Between a robot's last reducer and its tool flange we need a connecting piece, since the flange's own face is taken up by the tool's holes. Datum: the reducer's output face, z outward, in mm.

The output is 38 across and has six M4 threads on a 23 circle. A rubber cap in its 11 mm bore keeps the grease in, and our piece must hold that cap there. The output stands 2 proud of the 56 mm housing, which does not turn. The tool flange, 56 across, wants a seat at z = 3 and a 38 spigot. Its recess for that spigot ends at z = 7. It brings six M3 screws on a 47 circle, at 0°, 60° and so on, with 4 mm of thread, and needs one 3 mm pin at 30° on the same circle.

It transmits 10 N m at peak and a static tilting moment of about 3.5 N m, and must run true with both neighbours. Indoors, 200 a year.

Two bolt circles have to fit within 7 mm of length, so the inner screws are sunk inside the spigot. Their counterbores are 8 mm wide and leave 2.5 mm of metal under the heads. The heads end 0.5 mm short of the flange's recess, so the flange rests on the rim alone. Our bore is 10 mm, so it covers the edge of the rubber cap by 0.5 mm all round and holds it in.

I chose C45 steel for that thin floor. An M4 screw tightened to about 5 kN presses on 22.6 mm² under its head, or 220 MPa, which leaves little margin in aluminium that yields at about 275 MPa. Friction then carries 6 x 5,000 x 0.12 x 0.0115 = 41 N m against the 10 needed.

The rim reaches 1.5 mm back over the output to centre on it, and stays 0.5 mm off the housing. That makes it 4.5 mm thick, enough thread for the M3 screws. Everything that must run true is round, so the piece is turned, then drilled and blackened. The pin is a press fit here.

CAD program (OpenSCAD, mm):

```openscad
// J6 hub. Takes the reducer's six screws, which would cut into the face of the tool flange.
// z runs outward from the wrist's centre, so the reducer's output face, the brief's datum, lies at z = 102

$fn = 96;
eps = 0.01;

CLEAR = 4.5;  // M4
SUNK = 8;

WRIST = 116;
LEAD = 0.5;
PRESS = 0.02;
RECESS = 1.5;
GEAR_OUTPUT = 38;
GEAR_OUT_PCD = 23;
TOOL_FLANGE = 56;
TOOL_THICK = 14;
TOOL_BORE = 10;
HUB_RIM = 3;  // of the hub between the J6 reducer and the tool flange
HUB_BOSS = [38, 7];
J6_OUTPUT = WRIST - TOOL_THICK;
J6_HUB_GRIP = 2.5;  // their heads stay clear of the tool flange
TOOL_BOLT = 3;
TOOL_PCD = 47;
SMALL_DOWEL = 3;
HUB_DOWEL_ANGLE = 30;

FLANGE_BACK = J6_OUTPUT + HUB_RIM;
FLANGE_FLOOR = J6_OUTPUT + HUB_BOSS[1];
HUB_FRONT = J6_OUTPUT - RECESS;
HUB_TOP = FLANGE_FLOOR - 0.3;

module around(pcd, count = 1, start = 0) {
    for (k = [0 : count - 1])
        rotate([0, 0, start + 360 * k / count])
            translate([pcd / 2, 0, 0])
                children();
}

module hole(d, start, end) {
    translate([0, 0, start])
        cylinder(d = d, h = end - start);
}

module turning() {
    rim = TOOL_FLANGE / 2;
    boss = (HUB_BOSS[0] - 0.02) / 2;
    socket = (GEAR_OUTPUT + 0.02) / 2;
    bore = TOOL_BORE / 2;

    rotate_extrude()
        polygon([
            // outer
            [rim - LEAD, HUB_FRONT],
            [rim, HUB_FRONT + LEAD],
            [rim, FLANGE_BACK - LEAD],
            [rim - LEAD, FLANGE_BACK],
            [boss, FLANGE_BACK],
            [boss, HUB_TOP - LEAD],
            [boss - LEAD, HUB_TOP],
            // inner
            [bore + LEAD, HUB_TOP],
            [bore, HUB_TOP - LEAD],
            [bore, J6_OUTPUT],
            [socket, J6_OUTPUT],
            [socket, HUB_FRONT + LEAD],
            [socket + LEAD, HUB_FRONT]
        ]);
}

// Clearance holes through the grip of these screws, and counterbores over it.
module cleared() {
    seat = J6_OUTPUT + J6_HUB_GRIP;
    around(GEAR_OUT_PCD, 6) {
        hole(CLEAR, J6_OUTPUT - eps, seat + eps);
        hole(SUNK, seat, seat + 5);
    }
}

difference() {
    turning();
    cleared();
    // tapped through the rim
    around(TOOL_PCD, 6)
        hole(TOOL_BOLT, HUB_FRONT - eps, FLANGE_BACK + eps);
    around(TOOL_PCD, start = HUB_DOWEL_ANGLE)
        hole(SMALL_DOWEL - PRESS, HUB_FRONT - eps, FLANGE_BACK + eps);
}
```
